At the outer end of each elevon on a survey drone's rear wing, a rib closes the wing and steadies the end of the 2 mm hinge wire, which puts about 5 N on it. It stands square to the wire, 1.5 mm clear of the elevon; measured from the wire, the skins' leading edge is 237 mm ahead, the trailing edge 59 mm behind, and the flat-bottomed section is 38 mm high at its deepest. The 29.8 mm spar crosses 145.5 mm ahead and 10 mm above, 4.4° off square, a 2 mm upright nose web crosses 201 mm ahead, and 3 mm square stringers lie against both skins at 24, 36, 48 and 60% of the chord. Inside the leading edge, a nose strip on which the skins lap reaches 7 mm back. We need 120 a year, for outdoor use in damp and cold.

With only 5 N from the wire, the rib is 3 mm plywood, cut by laser and varnished against damp. The wire bears on 2 × 3 mm of wood, under 1 MPa. Its 2.1 mm hole is drilled, since it sets the hinge line.

The spar's hole is 30.3 mm. A tube that crosses a 3 mm plate 4.4° off square needs about 30.1 mm, so a close hole would jam when the rib is threaded on.

A 2.4 mm slot, open at the top, takes the nose web, which sets the rib's station and angle. Eight notches let the stringers in level with the edge.

Behind the spar, a window about 80 mm long saves weight and leaves 7 mm flanges along the skins. The wood round the hinge hole stays whole. The rib ends 13 mm before the trailing edge, where the skins close to a thin wedge.

CAD program (CadQuery, mm):

```python
"""Rear outer rib."""

import math
import cadquery as cq

BOND = 0.1  # glue line on a frame
WING_WALL = 0.8
FOIL = [(0, 3.5, 3.5), (0.3, 4.4, 2.7), (1.25, 5.45, 1.93), (2.5, 6.5, 1.47), (5, 7.9, 0.93), (10, 9.6, 0.36), (15, 10.68, 0.09), (20, 11.36, 0),
        (30, 11.7, 0), (40, 11.4, 0), (50, 10.52, 0), (60, 9.15, 0), (70, 7.3, 0), (76, 5.95, 0)]
FOIL_THICKENING = 1.1
SOLE_FROM = 20  # the bottom is flat from this station aft
UPPER, LOWER = 1, -1
LENGTH, ROOT_CHORD, TIP_CHORD, SWEEP = 1358, 485, 272, 66
SPAR_D, SPAR_Y, SPAR_Z, SPAR_DROP = 29.8, 150, 20, 0.42
SURFACE = (460, 1208)
NOSE_WEB, NOSE_HOLE = 12, 20
STRINGER_STATIONS = (24, 36, 48, 60)  # per cent of the chord, on both sides
HINGE_SHARE, HINGE_Z, HINGE_D = 0.8, 1, 2
RIB_T, WEB_T = 3, 2
RIB_FLANGE, LAP_Z, SLOT_PLAY = 7, 8, 0.4  # ribs and nose web are slotted into each other at this height
STRINGER = 3


def foil_row(side, station):
    """A point of the aerofoil of chord 1: (station, y, z, the normal's y and z)."""
    rows = [r for r in FOIL if side == UPPER or r[0] <= SOLE_FROM]
    spots = [cq.Vector(r[0] / 100, (r[1 if side == UPPER else 2] - FOIL[0][1] * (1 - r[0] / 100)) * FOIL_THICKENING / 100) for r in rows]
    last, tip = rows[-1][0], cq.Vector(1, 0)
    if station >= last:  # the straight run to the trailing edge
        p = spots[-1] + (tip - spots[-1]) * ((station - last) / (100 - last))
        t = (tip - spots[-1]).normalized()
    else:
        curve = cq.Edge.makeSpline(spots, parameters=[math.sqrt(r[0]) for r in rows])
        p = curve.positionAt(math.sqrt(station), mode="parameter")
        t = curve.tangentAt(math.sqrt(station), mode="parameter") if station else cq.Vector(0, side)
    return station, p.x, p.y, -side * t.y, side * t.x


def chord_at(x):
    return ROOT_CHORD + (TIP_CHORD - ROOT_CHORD) * x / LENGTH


def foil_point(x, row, out=0.0):
    """A point of the skin's inside at x, or out beyond it."""
    station, y, z, ny, nz = row
    return cq.Vector(x, SWEEP * x / LENGTH + WING_WALL + y * (chord_at(x) - WING_WALL) + ny * out * (station < 100), z * chord_at(x) + nz * out)


# The rib's middle plane: x aft, y up. It stands square to the hinge, with its origin on the hinge line.
hinge_from, hinge_to = (cq.Vector(x, SWEEP * x / LENGTH + HINGE_SHARE * chord_at(x), HINGE_Z) for x in SURFACE)
outward = (hinge_to - hinge_from).normalized()
half = (SURFACE[1] - SURFACE[0]) / 2 + RIB_T / 2
place = cq.Plane(origin=(hinge_from + hinge_to) * 0.5 + outward * half, xDir=cq.Vector(0, 0, 1).cross(outward), normal=outward)


def crossing(a, b):
    """Where the line from a to b meets the rib's middle plane, in that plane."""
    a, b = place.toLocalCoords(a), place.toLocalCoords(b)
    p = a + (b - a) * (a.z / (a.z - b.z))
    return cq.Vector(p.x, p.y)


def on_rib(row, out=-BOND):
    return crossing(foil_point(0, row, out), foil_point(LENGTH, row, out))


top = {r[0]: on_rib(foil_row(UPPER, r[0])) for r in FOIL + [(100,)]}
bottom = {r[0]: on_rib(foil_row(LOWER, r[0])) for r in FOIL + [(100,)] if r[0] <= SOLE_FROM or r[0] == 100}
tail = top[100].x - 13
for spots, last in ((top, 76), (bottom, SOLE_FROM)):
    spots[100] += (spots[last] - spots[100]) * (13 / (spots[100].x - spots[last].x))

drop = math.radians(SPAR_DROP)
spar_root = cq.Vector(0, SPAR_Y, SPAR_Z)
spar_at = crossing(spar_root, spar_root + cq.Vector(math.cos(drop), 0, -math.sin(drop)) * 100)


def roof(x):
    spots = list(top.values())
    return next(a.y + (b.y - a.y) * (x - a.x) / (b.x - a.x) for a, b in zip(spots, spots[1:]) if x <= b.x) - RIB_FLANGE


def floor(x):
    a, b = bottom[SOLE_FROM], bottom[100]
    return a.y + (b.y - a.y) * (x - a.x) / (tail - a.x) + RIB_FLANGE


upper = [s for s in top if s < 100]
lower = [s for s in reversed(list(bottom)) if s < 100]
plate = (
    cq.Workplane("XY")
    .spline([top[s].toTuple() for s in upper], parameters=[math.sqrt(s) for s in upper])
    .lineTo(top[100].x, top[100].y)
    .lineTo(bottom[100].x, bottom[100].y)
    .lineTo(bottom[SOLE_FROM].x, bottom[SOLE_FROM].y)
    .spline([bottom[s].toTuple() for s in lower], parameters=[-math.sqrt(s) for s in lower])
    .close()
    .extrude(RIB_T / 2, both=True)
)

# spar, nose hole and hinge wire
nose_top, nose_bottom = top[NOSE_HOLE], bottom[NOSE_HOLE]
nose_at = (nose_top + nose_bottom) * 0.5
for x, y, r in (
    (spar_at.x, spar_at.y, SPAR_D / 2 + 0.25),
    (nose_at.x, nose_at.y, (nose_top.y - nose_bottom.y) * 0.3),
    (0, 0, (HINGE_D + 0.1) / 2),
):
    plate = plate.cut(cq.Workplane("XY").center(x, y).circle(r).extrude(RIB_T, both=True))

# slot for the nose web
plate = plate.cut(
    cq.Workplane("XY")
    .box(WEB_T + SLOT_PLAY, 60, 2 * RIB_T, centered=(True, False, True))
    .translate((on_rib(foil_row(UPPER, NOSE_WEB), 0).x, LAP_Z - HINGE_Z, 0))
)

# stringer slots, open toward the skin
for side in (UPPER, LOWER):
    for station in STRINGER_STATIONS:
        row = foil_row(side, station)
        out = -BOND - STRINGER / 2
        spot = on_rib(row, out)
        along = (foil_point(LENGTH, row, out) - foil_point(0, row, out)).normalized()
        normal = cq.Vector(0, row[3], row[4])
        to_skin = normal - along * normal.dot(along)
        angle = math.degrees(math.atan2(to_skin.dot(place.yDir), to_skin.dot(place.xDir)))
        plate = plate.cut(
            cq.Workplane("XY")
            .box(2 * STRINGER, STRINGER + SLOT_PLAY, 2 * RIB_T, centered=(False, True, True))
            .translate((-STRINGER / 2 - BOND, 0, 0))
            .rotate((0, 0, 0), (0, 0, 1), angle)
            .translate((spot.x, spot.y, 0))
        )

# room for the nose strip
plate = plate.cut(cq.Workplane("XY").box(60, 100, 2 * RIB_T).translate((top[2.5].x - 30, 0, 0)))

# saves weight
start, end = spar_at.x + SPAR_D / 2 + 5, top[60].x + 14
window = (
    cq.Workplane("XY")
    .polyline([(start, floor(start)), (end, floor(end)), (end, roof(end)), (start, roof(start))])
    .close()
    .extrude(RIB_T, both=True)
    .edges("|Z")
    .fillet(3)
)
plate = plate.cut(window)

result = plate
```
